- Carries one motor of a folding quadcopter and hides its wires. The same piece must fit left and right, front and rear: 400,000 a year.
- Datum: motor axis x 70, hinge x 0; z 0 is the motor's mounting face.
- Motor: base 15.2 mm across, four 1.4 mm screws from below on a 12 mm circle at 45° to the arm. Its rotor, 20.6 mm across, starts at z 4.6. A 4 mm clip and the shaft's end reach z −1.6.
- Yoke at the root: a socket 9.1 mm wide from x 3.9, z −0.85 to 2.25, deepening downward by 6°. From x 10.6 there is 8.24 mm between its jaws, z −4.4 to 3.8. A 1.7 mm screw comes up at x 24.3.
- A cover closes it from below, with a screw at x 54 and a 2 mm wide hook at x 80, z −3. Its four 4.5 mm tubes meet the underside of the motor's floor at z −1.2, where the motor's screws clamp them. The cover carries a landing leg, so landings load that floor too.
- Three 0.8 mm wires run from motor to root.
- Thrust 0.8 N, torque 9 mN m, and collisions with walls.

To fit all four corners the beam must be symmetrical about its length, so everything handed is left to its neighbours. One ABS mould then makes all 400,000.

It is a channel open below, 13.4 mm wide at the root end, with a 14.2 mm round about the screw boss there, and 12.2 mm at the motor, 8.2 mm deep with 1.2 mm walls. The wires are simply laid in. The motor cup is 22 mm across and 13 mm deep. Its floor has a 15.3 mm seat, four screw holes, and a 5.6 mm hole that clears the clip.

At the root a 9 mm neck enters the yoke. From x 10.6 it has the full 8.2 mm depth and butts on the yoke's seat, which takes the bending. The roof over the root's screw boss is thickened to 2.1 mm, as a collision loads it there.

A slide forms the small window for the cover's hook. Low ribs and a band decorate the outside.

CAD program (CadQuery, mm):

```python
"""Arm beam. Here z = 0 is the rim of the motor cup, 4.2 mm above the brief's z 0."""

import math
import cadquery as cq

WALL = 1.2
THIN = 1.0
DRAFT = 1
FIT = 0.1
RUN = 0.2
PILOT = 1.35
BOSS = 3.8
SMALL_CLEAR = 1.6
REACH = 70
CUP, CUP_DEPTH, MOTOR_SEAT = 22, 13, -4.2
BEAM, BEAM_TOP, BEAM_BOTTOM, CHANNEL_END = (13.4, 12.2), -0.4, -8.6, REACH - 8.3
KNUCKLE_X, KNUCKLE = 24.3, 14.2
NECK_X, NECK, NECK_WALL, NECK_Z, NECK_TAPER = 4, 9, 2.5, (-5, -2), 6  # at its tip; it deepens toward the knuckle
SHOULDER_X = 10.6  # from here the neck has the beam's full depth, and butts on the yoke
CROSS_X, BAND_X, RIB = (32, 46), 54, (0.7, 0.35)
COVER_SCREW_X = 54
HOOK_Z = -7.4
BASE = 15.2
MOUNT_CIRCLE = 12
MOUNT_ANGLES = (45, 135, 225, 315)
CLIP = (4, 0.4)


def tan(degrees):
    return math.tan(math.radians(degrees))


def inset(points, by):
    """An anticlockwise outline with every side moved inward."""
    corners, moved = [cq.Vector(*p) for p in points], []
    for before, corner, after in zip(corners[-1:] + corners, corners, corners[1:] + corners[:1]):
        a, b = (cq.Vector(0, 0, 1).cross(side.normalized()) for side in (corner - before, after - corner))
        point = corner + (a + b) * (by / (1 + a.dot(b)))
        moved.append((point.x, point.y))
    return moved


def box_plan(x0, x1, y0, y1):
    return [(x0, y0), (x1, y0), (x1, y1), (x0, y1)]


def tiers(points, levels, plane="XY"):
    """A faceted solid through one outline at several levels (height, inset)."""
    frame = cq.Plane.named(plane)
    rings = [
        cq.Wire.makePolygon([frame.toWorldCoords((x, y, z)) for x, y in inset(points, by)], close=True)
        for z, by in levels
    ]
    return cq.Workplane(obj=cq.Solid.makeLoft(rings, True))


def prism(points, z0, z1, draft=DRAFT, plane="XY"):
    """The outline at z0, narrowing toward z1."""
    return tiers(points, [(z0, 0), (z1, abs(z1 - z0) * tan(draft))], plane)


def peg(x, y, d, z0, z1, draft=DRAFT / 2):
    """A round boss or core pin of diameter d at z0, narrowing toward z1."""
    height, foot, axis = abs(z1 - z0), cq.Vector(x, y, z0), cq.Vector(0, 0, 1 if z1 > z0 else -1)
    if draft:
        solid = cq.Solid.makeCone(d / 2, d / 2 - height * tan(draft), height, foot, axis)
    else:
        solid = cq.Solid.makeCylinder(d / 2, height, foot, axis)
    return cq.Workplane(obj=solid)


def channel(w):
    """The beam, or the wire channel in it."""
    top, bottom = BEAM_TOP - w, BEAM_BOTTOM - 6 * bool(w)
    grow = (BEAM_BOTTOM - bottom) * tan(DRAFT) - w
    plan = [
        (KNUCKLE_X, -BEAM[0] / 2 - grow),
        (CHANNEL_END, -BEAM[1] / 2 - grow),
        (CHANNEL_END, BEAM[1] / 2 + grow),
        (KNUCKLE_X, BEAM[0] / 2 + grow),
    ]
    levels = [(bottom, 0), (top, (top - bottom) * tan(DRAFT))] if w else [(bottom, 0), (top - 0.5, 0.14), (top, 0.6)]
    return tiers(plan, levels).union(peg(KNUCKLE_X, 0, KNUCKLE + 2 * grow, bottom, top, DRAFT))


def neck(x1):
    """The beam's neck."""
    bottom, top = NECK_Z
    profile = [(NECK_X, bottom), (x1, bottom - (x1 - NECK_X) * tan(NECK_TAPER)), (x1, top), (NECK_X, top)]
    return cq.Workplane("XZ").polyline(profile).close().extrude(NECK / 2, both=True)


def neck_channel():
    return prism(box_plan(NECK_X - 1, KNUCKLE_X - 3, -NECK / 2 + NECK_WALL, NECK / 2 - NECK_WALL), BEAM_BOTTOM - 1, NECK_Z[1] - THIN)


def neck_room():
    """Hollows the neck behind its shoulder."""
    return prism(box_plan(SHOULDER_X + WALL, KNUCKLE_X - 4, -NECK / 2 + WALL, NECK / 2 - WALL), BEAM_BOTTOM - 1, BEAM_TOP - WALL)


def hook_window():
    """The cover's hook shows in a small window of a sunk panel."""
    outside = REACH + CUP / 2
    window = prism(box_plan(-1.15, 1.15, HOOK_Z, HOOK_Z + 1.6), outside - 2, outside, 0, "YZ")
    return window.union(prism(box_plan(-2.4, 2.4, -CUP_DEPTH - 1, HOOK_Z + 3), outside - 0.2, outside + 30, -DRAFT, "YZ"))


cover, floor = BEAM_BOTTOM + WALL, MOTOR_SEAT - WALL
arm = (
    channel(0)
    .union(peg(REACH, 0, CUP, BEAM_BOTTOM, 0, DRAFT))
    .union(peg(REACH, 0, CUP, BEAM_BOTTOM, -CUP_DEPTH, DRAFT))
    .union(neck(SHOULDER_X + 1).intersect(prism(box_plan(NECK_X, KNUCKLE_X, -NECK / 2, NECK / 2), NECK_Z[0] - 2, NECK_Z[1])))
    .union(prism(box_plan(SHOULDER_X, KNUCKLE_X - 4, -NECK / 2 - RUN, NECK / 2 + RUN), BEAM_BOTTOM, BEAM_TOP, DRAFT / 2))
)

# crossed ribs on top, and a band that runs over it and down both sides
arm = arm.union(prism(box_plan(BAND_X - RIB[0] / 2, BAND_X + RIB[0] / 2, -BEAM[1] / 2 - RIB[1], BEAM[1] / 2 + RIB[1]), BEAM_BOTTOM, BEAM_TOP - 0.5, DRAFT / 2))
cross_x = sum(CROSS_X) / 2 + 0.5
run, rise = CROSS_X[1] - cross_x, BEAM[1] / 2 - 0.9
for side in (1, -1):
    arm = arm.union(
        cq.Workplane("XY", origin=(cross_x, 0, BEAM_TOP))
        .slot2D(2 * math.hypot(run, rise) + RIB[0], RIB[0], side * math.degrees(math.atan2(rise, run)))
        .extrude(RIB[1])
    )
band = cq.Workplane("XY", origin=(BAND_X, 0, BEAM_TOP)).rect(RIB[0], BEAM[1] - 1.4).extrude(RIB[1])
frame_origin = (BAND_X + 1.6, 0, BEAM_TOP)
frame_inside = (
    cq.Workplane("XY", origin=frame_origin)
    .rect(3.6 - 2 * RIB[0], 5.4 - 2 * RIB[0])
    .extrude(RIB[1])
    .edges("|Z")
    .fillet(0.3)
)
frame = (
    cq.Workplane("XY", origin=frame_origin)
    .rect(3.6, 5.4)
    .extrude(RIB[1])
    .edges("|Z")
    .fillet(0.8)
    .cut(frame_inside)
)
arm = arm.union(band.union(frame))

# the rooms above and below the motor's seat, and the wire channel
rooms = [
    peg(REACH, 0, CUP - 2.4, 0, MOTOR_SEAT + 0.3, DRAFT),
    peg(REACH, 0, BASE + FIT, 0, MOTOR_SEAT, 0),
    peg(REACH, 0, CUP - 2.2, -CUP_DEPTH, floor, DRAFT),
]
for room in [*rooms, channel(WALL), neck_channel(), neck_room()]:
    arm = arm.cut(room)
for x in (KNUCKLE_X, COVER_SCREW_X):
    arm = arm.union(peg(x, 0, BOSS, BEAM_TOP - 0.5, cover))
arm = arm.union(peg(KNUCKLE_X, 0, KNUCKLE - WALL, BEAM_TOP - THIN, NECK_Z[1] - THIN / 2, 0))  # a thicker roof over the boss that takes a knock
for x in (KNUCKLE_X, COVER_SCREW_X):
    arm = arm.cut(peg(x, 0, PILOT, cover, BEAM_TOP - THIN, 0))

# the clip's hole and the motor's screws, about its axis
arm = arm.cut(
    cq.Workplane("XY", origin=(REACH, 0, floor))
    .circle(CLIP[0] / 2 + 0.8)
    .polarArray(MOUNT_CIRCLE / 2, MOUNT_ANGLES[0], 360, len(MOUNT_ANGLES))
    .circle(SMALL_CLEAR / 2)
    .extrude(WALL)
)

arm = arm.cut(hook_window())

result = arm
```
